- Backs one upright seam between a transport robot's plastic side wall and its removable battery hatch, and keeps the two flush.
- Wall and hatch are both 3 mm ABS, with a seam of 1 mm between them. The hatch is 135 mm high.
- Two M4 × 8 button screws hold this edge of the hatch, through Ø5 holes 8 mm in from it and 44 mm apart.
- Nothing can be reached from behind once the wall is on.
- Knocks and leaning: up to 200 N on the hatch, shared by both its edges.
- Opened at every change of battery, for years. Two per robot, 600 a year.

ABS threads would wear out after a few battery changes, and loose nuts can't be held from behind. A steel strip with its own threads solves both. It is 3 mm DC01, laser-cut to 30 × 70 mm with R3 corners, tapped and zinc-plated. Three millimetres give an M4 screw about four turns, enough for a light panel, and the 8 mm screw passes right through.

The strip straddles the seam. One half is glued to the back of the fixed wall, about 14 × 70 mm. Half of the 200 N then pulls on the glue with 0.1 MPa on average. But the hatch may press on the strip's free edge, 23 mm from the middle of the glue, and those 2.3 Nm add 1.0 MPa beside the seam. A structural methacrylate adhesive bears this 1.1 MPa several times over. The other half stands out behind the hatch as a ledge, so the two skins lie against one flat face and come out flush. The threads sit in that half, 8 mm from the strip's middle.

CAD program (build123d, mm):

```python
"""Hatch strip. One half is glued behind the shell; the hatch is screwed to the other."""

import math
from build123d import *

HATCH_STRIP = (30, 70, 3)
HATCH_SCREWS = (8, 44)
BASE = (Align.CENTER, Align.CENTER, Align.MIN)
CUT = Mode.SUBTRACT


def polar(diameter, count, start=0, x=0, y=0):
    """Points on a bolt circle."""
    turns = [math.radians(start + 360 * k / count) for k in range(count)]
    return [(x + diameter / 2 * math.cos(t), y + diameter / 2 * math.sin(t)) for t in turns]


def bore(points, diameter, z0, z1):
    """Holes along z in the part that is being built."""
    with Locations(*[(x, y, z0) for x, y in points]):
        Cylinder(diameter / 2, z1 - z0, align=BASE, mode=CUT)


HATCH_TAPS = polar(HATCH_SCREWS[1], 2, 90, HATCH_SCREWS[0])

with BuildPart() as strip:
    with BuildSketch():
        RectangleRounded(*HATCH_STRIP[:2], 3)
    extrude(amount=HATCH_STRIP[2])
    bore(HATCH_TAPS, 4, 0, HATCH_STRIP[2])

result = strip.part
```
